A plastic cap closes the rear of a robot joint and must keep dust and splashing water off the circuit board behind it.
- The housing is a round barrel, 120 mm outside and bored to 112.6 mm at its end. It is cut off at 12° to square, so the face to seal is a narrow slanted ring.
- Three M3 screws pull the cap down until a gap of 1.35 mm is left, measured square to that face. The cap is thin nylon and must not bow.
- A lip on the cap enters the bore.
- The seal must stay put while the cap is off for service, and must not show outside.
- 300 a year.

A thin nylon cap on three small screws can't squeeze solid rubber, so the seal is soft foam. Its cells must be closed, as open ones would soak water through to the board. It is 2 mm thick when free and closes to 1.35 mm, about a third.

The barrel is cut at 12°, so the face is slightly oval, and a round ring would run off it. The gasket is stretched by 1 / cos 12°, to 122.1 × 119.4 mm outside.

The face is only 3.7 mm wide. The gasket takes 2.4 mm of that: it stays 0.3 mm inside the outer edge, so that it doesn't stick out, and 1 mm clear of the bore, where the cap's lip goes in. The seam stays open by 1.35 mm, though, so the foam isn't hidden: it must be black, as the cap is, to pass for the seam's shadow. It is cut flat from self-adhesive sheet and sticks to the housing when the cap comes off.

CAD program (CadQuery, mm):

```python
"""Large cap gasket."""

from math import cos, radians, sin
import cadquery as cq

CAP_FOAM = 2

LARGE = dict(d=120)
ARM_JOINT = dict(core=LARGE, slant=12)


def cap_gasket(housing):
    """It lies on the slanted seam, and the cap squeezes it by a third."""
    r, stretch = housing["core"]["d"] / 2 - 0.3, 1 / cos(radians(housing["slant"]))
    gasket = cq.Workplane("XY")
    for size in (r, r - 2.4):
        points = [(size * stretch * cos(radians(a)), size * sin(radians(a))) for a in range(0, 361, 15)]
        gasket = gasket.moveTo(*points[0])
        for middle, end in zip(points[1::2], points[2::2]):
            gasket = gasket.threePointArc(middle, end)
        gasket = gasket.close()
    return gasket.extrude(CAP_FOAM)


result = cap_gasket(ARM_JOINT)
```
